- Carries up to 40 A from an upright circuit card to a terminal board at right angles to it, and joins the two mechanically.
- 10,000 a year.
- Datum: the terminal board's rear face, and the card's face.
- Terminal board: an M3 screw comes through a 3.8 mm hole, its axis 4.5 mm above the card's face. It is driven from the front, and nothing can be held behind.
- Card, 1.6 mm thick: two plated 3.6 mm holes, 6 and 12 mm behind the terminal board, both 6.4 mm to one side of the screw axis.
- An earthed heat sink begins 18.4 mm behind the terminal board; keep 3 mm from it.
- The winding of a choke on the card begins 14.4 mm behind the terminal board, in line with the two holes; don't touch it.
- Air inside up to 50 °C. The joint to the card must take solder.

A single right-angle bend links the two boards: one face lies against the terminal board, and a wall runs back over the card's holes. Ten thousand a year pays for a progressive die. Brass C260 forms well, and tin plating makes it solder easily.

The strip is 1.21 mm thick and 9 mm wide. Two pins, each 3 mm wide, go through the card, so 40 A flows through 2 x 3 x 1.21 = 7.3 mm², or 5.5 A/mm². The wall itself carries 3.7 A/mm². The pins are 3.4 mm long and stand 1.8 mm out of the card for the solder.

The face has a 4.4 mm hole for a clinch nut, since the screw is turned from the front only. The wall stands to one side of the screw axis, so the screw's end passes beside it. It ends 13.5 mm back, 4.9 mm from the heat sink and 0.9 mm from the choke's winding.

CAD program (CadQuery, mm):

```python
"""Output lug."""

import cadquery as cq

T = 1.21  # strip thickness
CLINCH_M3 = 4.4
LEG = 3.4
LUG_H = 9
LUG_FACE = 11.5
LUG_WALL = 13.5
LUG_HOLE = 7
LUG_PINS = [6, 12]
LUG_PIN_W = 3

lug = (
    cq.Workplane("XY")
    .moveTo(0, LUG_HOLE - LUG_FACE)
    .lineTo(0, LUG_HOLE - 2 * T)
    .tangentArcPoint((-2 * T, LUG_HOLE), relative=False)
    .lineTo(-LUG_WALL, LUG_HOLE)
    .lineTo(-LUG_WALL, LUG_HOLE - T)
    .lineTo(-2 * T, LUG_HOLE - T)
    .tangentArcPoint((-T, LUG_HOLE - 2 * T), relative=False)
    .lineTo(-T, LUG_HOLE - LUG_FACE)
    .close()
    .extrude(LUG_H)
)

pins = (
    cq.Workplane("XZ", origin=(0, LUG_HOLE, 0))
    .pushPoints([(-x, -LEG / 2) for x in LUG_PINS])
    .rect(LUG_PIN_W, LEG)
    .extrude(T)
)

result = (
    lug.union(pins)
    .copyWorkplane(cq.Workplane("YZ", origin=(0, 0, LUG_H / 2)))
    .hole(CLINCH_M3)
)
```
